The elbow of a small robot swings in the upper arm's fork (J3) and carries the drive that rolls the forearm (J4). Datums: the J4 axis, pointing forward, and the J3 axis, which crosses 11 mm under it.

- Fork: 117 mm between cast prongs.
- J3 bearings: left 60 × 78 × 10, outer face 49 mm from centre; right 50 × 65 × 7, outer face at 56 mm.
- J3 reducer cup: from the left, seated 36.1 mm from centre, eight M3 on a 24 mm circle, 74 N m peak, on a foil with friction 0.5.
- J4 reducer: body 64 mm, flange 84 mm with twelve M3 on 74 mm, seated 68 mm ahead of J3. The forearm starts at 79 mm.
- J4 motor: 40 mm square, 57 mm below its axis, from 16 mm ahead to 80 mm behind; it must slide out backward with its plate.
- A 12 mm cable bundle enters through the right bearing.
- J3 stops: an M6 bolt on the right side, 64 mm ahead of J3 and 13 mm under the J4 axis. Its head runs into notches in the right prong.
- A cap closes the back, 44 mm behind J3, on four M3. An M4 screw beside the cables takes the earth tag.
- Zero references: for J3 a 4 mm pin from the right, 43 mm above its axis; for J4 a gauge in a 5 mm notch under the front edge.
- 400 a year.

Four openings at right angles and a hollow middle make this a cored casting: A356 in sand, with 4.5 mm walls. Seats, faces, holes and the motor's slideway are milled.

The body is a rounded tube along J4, crossed by a drum for J3, of 51.5 mm radius at its sides, with a pod below for the motor. The drum is milled to 112 mm wide, which leaves 2.5 mm to each prong for the foundry's tolerance.

The cup bolts to a web 9 mm thick, tapped through. Eight M3 at about 2.3 kN, friction 0.5 and 12 mm mean radius hold 110 N m, against the 74 asked. The J4 reducer sits on a 10 mm wall, its flange sunk below the front face at 78 mm, 1 mm short of the forearm.

The back is open. The pod's sides are milled as one straight slideway, 57 mm wide and 28 high, for the ears of the motor's plate, so motor and plate go in from behind. An ear at the right edge of the open back holds a 21 mm hole for the cables' rubber bush.

The part in FreeCAD (millimetres):

```python
"""Elbow housing."""

import math
import FreeCAD as App
import Part
from FreeCAD import Vector

ELBOW_OFFSET = 11
DRAFT = 1.1  # on the flanks
SLOPE = math.tan(math.radians(DRAFT))
STOCK = 2.5
WALL = 4.5
PRINT = 25  # length of a core print
LEAD_IN = 0.5
ELBOW_R = 53
ELBOW_DRUM = 56  # half width of the elbow housing between the prongs
ELBOW_SECTION = (53, 51, 0.74)
ELBOW_FRONT = 78
ELBOW_BACK = -44
POD_WIDTH = 65
POD_BOTTOM = -84
POD_FRONT = 62
POD_CORNER = 20
POD_BLEND = 4
ELBOW_BOLT, ELBOW_BOLT_SEAT = (64, -13), -54.5  # the striker of both J3 stops
PITCH = {3: 0.5, 4: 0.7, 6: 1.0}
SNUG_LARGE = 0.02  # a bearing's seat is drawn this much under the bearing's size, for N7
END_PLAY = 0.3  # the clamp ring's pilot is bored this much deeper than its spigot is long
CUP_WIDTH, CUP_REACH, CUP_BOSS, CUP_BORE = 7.5, 21.3, 32, 16
CUP_SCREW, CUP_OUT_CIRCLE, CUP_OUT_SCREWS = 3, 24, 8
CLAMP_SPIGOT = 2
FOIL = 0.1
CUP_RELIEF = 0.8
CASE_BEARING = (60, 78, 10)  # 6812
HOLLOW_FLANGE, HOLLOW_CIRCLE, HOLLOW_SCREWS, HOLLOW_SCREW = 84, 74, 12, 3
HOLLOW_BODY, HOLLOW_DEPTH = 64, 28.5
J3_SEAT = 65
J4_SEAT = 68
J4_MOTOR = (0, -57)
J4_PLATE_FRONT = 19
J4_SLIDEWAY = (28.6, 14, 8)  # half width, half height and corner: milled from the open back to the plate's seat, 1 mm clear of the plate
PLATE_SCREWS = [(-24, 0), (24, 0)]
ZERO_PIN = 4
ZERO_HOLE = (0, 43)  # from the axis
ZERO_NOTCH = (5, 3)  # width, depth
J4_ZERO = (50, 270)
RING_OUTSIDE, RING_WIDTH = 65, 7
ELBOW_BUSH, ELBOW_BUSH_AT, ELBOW_EAR = 21, (-35, -5), 6  # its hole and place, and the thickness of the ear that holds it
CAP_SCREWS = [(44, 20), (-44, 20), (38, -35), (-38, -35)]
EARTH_TAG = (-29, 17)


def chain(circles, grow=0.0):
    """A wire that runs anticlockwise round the circles (u, v, radius) and along their tangents."""
    circles = [(u, v, r + grow) for u, v, r in circles]
    headings = []
    for (u0, v0, r0), (u1, v1, r1) in zip(circles, circles[1:] + circles[:1]):
        sine = (r1 - r0) / math.hypot(u1 - u0, v1 - v0)
        headings.append(math.atan2(v1 - v0, u1 - u0) - math.asin(sine))

    def on(c, a):
        return Vector(c[0] + c[2] * math.sin(a), c[1] - c[2] * math.cos(a), 0)

    edges = []
    for k, circle in enumerate(circles):
        come, go = headings[k - 1], headings[k]
        turn = (go - come) % math.tau
        edges.append(Part.Arc(on(circle, come), on(circle, come + turn / 2), on(circle, go)).toShape())
        edges.append(Part.LineSegment(on(circle, go), on(circles[(k + 1) % len(circles)], go)).toShape())
    return Part.Wire(edges)


def oblong(u0, u1, v0, v1, radius):
    return [(u0 + radius, v0 + radius, radius), (u1 - radius, v0 + radius, radius), (u1 - radius, v1 - radius, radius), (u0 + radius, v1 - radius, radius)]


def outline(circles, grow=0.0):
    if len(circles) > 1:
        return chain(circles, grow)
    u, v, radius = circles[0]
    return Part.Wire(Part.Circle(Vector(u, v, 0), Vector(0, 0, 1), radius + grow).toShape())


def ring_of(count, diameter, centre=(0, 0), start=0):
    turns = [math.radians(start + 360 * k / count) for k in range(count)]
    return [(centre[0] + diameter / 2 * math.cos(a), centre[1] + diameter / 2 * math.sin(a)) for a in turns]


def polar(radius, turn, centre=(0, 0)):
    return ring_of(1, 2 * radius, centre, turn)[0]


SIDE = App.Rotation(Vector(1, 0, 0), 90)  # u = x, v = z, height = -y
END = App.Rotation(Vector(1, 1, 1), 120)  # u = y, v = z, height = x


def placed(shape, plane, at, height):
    shape.Placement = App.Placement(plane.multVec(Vector(at[0], at[1], height)), plane)
    return shape


def across(circles, y0, y1, true_at):
    """A side outline drawn from y0 to y1, with draft from the parting y = 0; it has its own size at y = true_at."""
    levels = [y1, 0, y0] if y0 < 0 < y1 else [y1, y0]
    wires = [placed(outline(circles, (true_at - abs(y)) * SLOPE), SIDE, (0, 0), -y) for y in levels]
    return Part.makeLoft(wires, True, True)


def rod(plane, at, diameter, h0, h1):
    return Part.makeCylinder(diameter / 2, h1 - h0, plane.multVec(Vector(at[0], at[1], h0)), plane.multVec(Vector(0, 0, 1)))


def turned(profile, plane=App.Rotation(), at=(0, 0)):
    """A solid of revolution from (radius, height) corners."""
    points = [Vector(r, 0, h) for r, h in profile]
    solid = Part.Face(Part.makePolygon(points + points[:1])).revolve(Vector(0, 0, 0), Vector(0, 0, 1), 360)
    return placed(solid, plane, at, 0)


def quarters(x, half_width, half_height, fullness):
    """The four curves of a full, rounded section across x; top and bottom fall away from the parting."""
    fall = fullness * half_width * SLOPE * 1.2
    poles = [(0, half_height), (fullness * half_width, half_height - fall), (half_width, fullness * half_height), (half_width, 0)]
    edges = []
    for a, b, way in ((1, 1, 1), (1, -1, -1), (-1, -1, 1), (-1, 1, -1)):
        curve = Part.BezierCurve()
        curve.setPoles([Vector(x, a * y, b * z) for y, z in poles[::way]])
        edges.append(curve.toShape())
    return edges


def tube(x0, x1, grow=0.0):
    w, h, k = ELBOW_SECTION
    return Part.makeLoft([Part.Wire(quarters(x, w + grow, h + grow, k)) for x in (x0, x1)], True)


def shifted(items, by):
    return [(item[0] + by[0], item[1] + by[1], *item[2:]) for item in items]


def prism(plane, circles, h0, h1, grow=0.0):
    face = placed(Part.Face(outline(circles, grow)), plane, (0, 0), h0)
    return face.extrude(plane.multVec(Vector(0, 0, h1 - h0)))


def meeting(part, first, second):
    """The edges of the part along which two bodies meet."""
    skins = first.Shells[0], second.Shells[0]

    def shared(edge):
        start, end = edge.ParameterRange
        points = [Part.Vertex(edge.valueAt(start + t * (end - start))) for t in (0.5, 0.2, 0.8)]
        return all(skin.distToShape(point)[0] < 0.002 for point in points for skin in skins)

    return [e for e in part.Edges if shared(e)]


def blend(first, second, radius):
    """Two bodies as one, with a fillet where they meet."""
    both = first.fuse(second).removeSplitter()
    return both.makeFillet(radius, meeting(both, first, second))


POD_CORNERS = oblong(-POD_WIDTH / 2, POD_WIDTH / 2, POD_BOTTOM, -5, POD_CORNER)
POD_SECTION = [POD_CORNERS[0], (0, POD_BOTTOM + POD_CORNER - 0.3, POD_CORNER), *POD_CORNERS[1:]]
TAP_RUNOUT = 3  # pitches of drilled hole under a thread
REAM_STOCK, REAM_RUNOUT = 0.2, 0.7


def blind(plane, at, size, stock, runout, top, depth, way):
    """way: 1 if the hole goes along the plane's normal, -1 if against it."""
    r, core, tip = size / 2, (size - stock) / 2, depth + runout
    profile = [(0, -0.2), (r, -0.2), (r, depth), (core, depth), (core, tip), (0, tip + core * math.tan(math.radians(20)))]
    return turned([(radius, top + way * h) for radius, h in profile], plane, at)


def tapped(plane, at, size, top, depth, way):
    return blind(plane, at, size, PITCH[size], TAP_RUNOUT * PITCH[size], top, depth, way)


ELBOW_AT = (0, -ELBOW_OFFSET)
J3_WEB_BACK = 27
# the top of the link's bearing, and the link's web
J3_MOUTH = J3_SEAT - 2 * CUP_WIDTH - 1
J3_WEB = J3_SEAT - CUP_WIDTH - CUP_REACH - FOIL
J4_WALL = J4_SEAT - 10
J4_POSTS = shifted(PLATE_SCREWS, J4_MOTOR)


def elbow_outside():
    back, front = ELBOW_BACK - STOCK, ELBOW_FRONT + STOCK
    pod = prism(END, POD_SECTION, back - 5, POD_FRONT)
    pod = pod.makeFillet(8, [e for e in pod.Edges if e.BoundBox.XMin > POD_FRONT - 0.1])
    pod = pod.common(across(oblong(-99, POD_FRONT - 0.7, -120, 50, 5), -40, 40, 24)).removeSplitter()
    body = blend(tube(back - 15, front + 5), pod, POD_BLEND)
    drum = across([(*ELBOW_AT, ELBOW_R - 1.5)], -ELBOW_DRUM, ELBOW_DRUM, ELBOW_DRUM)
    striker = across([(*ELBOW_BOLT, 7.5)], ELBOW_BOLT_SEAT, ELBOW_BOLT_SEAT + 8, -ELBOW_BOLT_SEAT)
    crown = turned([(0, 44), (17, 44), (11, 52), (0, 52.3)], at=(40, 0))  # boss on the crown
    body = body.fuse(drum).fuse(striker).fuse(crown).removeSplitter()
    # cap face and front face
    return body.common(Part.makeBox(ELBOW_FRONT - ELBOW_BACK, 200, 200, Vector(ELBOW_BACK, -100, -100)))


def elbow_core():
    back = ELBOW_BACK - PRINT
    rooms = tube(back - 5, J4_WALL, -WALL).fuse(prism(END, POD_SECTION, back - 5, POD_FRONT - 6, -WALL))
    # what stands round the output pocket inside the link
    rooms = rooms.cut(rod(SIDE, ELBOW_AT, CASE_BEARING[1] + 2 * WALL + 1, -J3_SEAT, CUP_RELIEF + WALL - J3_WEB))
    rooms = rooms.cut(rod(SIDE, ELBOW_AT, CUP_BOSS + 10, -J3_SEAT, -J3_WEB_BACK))
    rooms = rooms.fuse(rod(END, (0, 0), HOLLOW_BODY + 3, J4_SEAT - HOLLOW_DEPTH - 1.5, J4_WALL - 1))
    y, z = ELBOW_BUSH_AT
    solids = [rod(SIDE, ELBOW_AT, RING_OUTSIDE + 12, ELBOW_DRUM - 11, 60)]
    solids += [rod(END, at, 10, back - 6, ELBOW_BACK + 13) for at in CAP_SCREWS]
    solids.append(prism(END, [(y, z, ELBOW_BUSH / 2 + 4), (*EARTH_TAG, 6), (-52, 20, 3), (-52, -20, 3)], back - 6, ELBOW_BACK + ELBOW_EAR))
    solids += [prism(END, [(y, z, 4), (y * 1.3, z, 5)], J4_PLATE_FRONT - 2, J4_PLATE_FRONT + 14) for y, z in J4_POSTS]
    for solid in solids:
        rooms = rooms.cut(solid)
    rooms = rooms.fuse(across([(*ELBOW_AT, RING_OUTSIDE / 2 - 5)], -ELBOW_DRUM - PRINT, -ELBOW_DRUM / 2, 0))
    return rooms.removeSplitter()


def back_cuts():
    half_width, half_height, corner = J4_SLIDEWAY
    # slideway and seat of the motor plate
    cuts = [prism(END, shifted(oblong(-half_width, half_width, -half_height, half_height, corner), J4_MOTOR), ELBOW_BACK - 0.5, J4_PLATE_FRONT)]
    # seat of the cable bush
    cuts.append(rod(END, ELBOW_BUSH_AT, ELBOW_BUSH, ELBOW_BACK - 0.2, ELBOW_BACK + ELBOW_EAR + 0.5))
    # cap screws, earth screw and motor plate screws
    cuts += [tapped(END, at, 3, ELBOW_BACK, 7, 1) for at in CAP_SCREWS]
    cuts.append(tapped(END, EARTH_TAG, 4, ELBOW_BACK, 5, 1))
    cuts += [tapped(END, at, 3, J4_PLATE_FRONT, 8, 1) for at in J4_POSTS]
    return cuts


def front_cuts():
    # reducer bore and seat of the reducer flange
    bore, seat = HOLLOW_BODY / 2, (HOLLOW_FLANGE + 1) / 2
    cuts = [turned([(0, J4_WALL - 0.5), (bore, J4_WALL - 0.5), (bore, J4_SEAT - LEAD_IN), (bore + LEAD_IN, J4_SEAT),
                    (seat, J4_SEAT), (seat, ELBOW_FRONT + 0.2), (0, ELBOW_FRONT + 0.2)], END)]
    # reducer screws
    cuts += [rod(END, at, HOLLOW_SCREW, J4_WALL - 0.2, J4_SEAT + 0.2) for at in ring_of(HOLLOW_SCREWS, HOLLOW_CIRCLE)]
    # zero notch
    (radius, turn), (width, depth) = J4_ZERO, ZERO_NOTCH
    notch = [(*polar(r, turn), width / 2) for r in (radius, radius + 6)]
    cuts.append(prism(END, notch, ELBOW_FRONT - depth, ELBOW_FRONT + 0.5))
    return cuts


def output_cuts():
    """The pocket in a link that takes its left bearing and its cup."""
    _, outside, width = CASE_BEARING
    pilot, boss = CUP_BORE / 2, CUP_BOSS / 2
    room = (outside - width / 2 - 1.5) / 2
    seat, way_in = (outside - SNUG_LARGE) / 2, (outside + 2) / 2
    pilot_floor = J3_WEB - CLAMP_SPIGOT - END_PLAY
    profile = [(0, pilot_floor), (pilot, pilot_floor), (pilot, J3_WEB - LEAD_IN), (pilot + LEAD_IN, J3_WEB),  # pilot of the clamp ring
               (boss, J3_WEB), (boss, J3_WEB - CUP_RELIEF), (room, J3_WEB - CUP_RELIEF),  # room under the cup
               (room, J3_MOUTH - width), (seat, J3_MOUTH - width), (seat, J3_MOUTH - LEAD_IN), (seat + LEAD_IN, J3_MOUTH),  # output bearing seat
               (way_in, J3_MOUTH), (way_in, ELBOW_DRUM + 0.2), (0, ELBOW_DRUM + 0.2)]  # way in for the bearing
    cuts = [turned([(r, -y) for r, y in profile], SIDE, ELBOW_AT)]
    # output screws
    cuts += [rod(SIDE, at, CUP_SCREW, -J3_WEB - 0.2, 0.2 - J3_WEB_BACK) for at in ring_of(CUP_OUT_SCREWS, CUP_OUT_CIRCLE, ELBOW_AT)]
    return cuts


def support_cuts():
    # support bearing seat and shoulder of the bearing
    seat, shoulder = (RING_OUTSIDE - SNUG_LARGE) / 2, (RING_OUTSIDE - 5) / 2
    floor, step = ELBOW_DRUM - 11 - 0.5, ELBOW_DRUM - RING_WIDTH
    cuts = [turned([(0, floor), (shoulder, floor), (shoulder, step), (seat, step), (seat, ELBOW_DRUM - LEAD_IN),
                    (seat + LEAD_IN + 0.2, ELBOW_DRUM + 0.2), (0, ELBOW_DRUM + 0.2)], SIDE, ELBOW_AT)]
    # zero hole
    cuts += [blind(SIDE, at, ZERO_PIN, REAM_STOCK, REAM_RUNOUT, ELBOW_DRUM, 5, -1) for at in shifted([ZERO_HOLE], ELBOW_AT)]
    # stop bolt
    cuts.append(tapped(SIDE, ELBOW_BOLT, 6, -ELBOW_BOLT_SEAT, 12, -1))
    return cuts


def make_elbow_housing():
    elbow = elbow_outside().cut(elbow_core())
    for tool in back_cuts() + front_cuts() + output_cuts() + support_cuts():
        elbow = elbow.cut(tool)
    return elbow.removeSplitter()


result = make_elbow_housing()
Part.show(result)
```
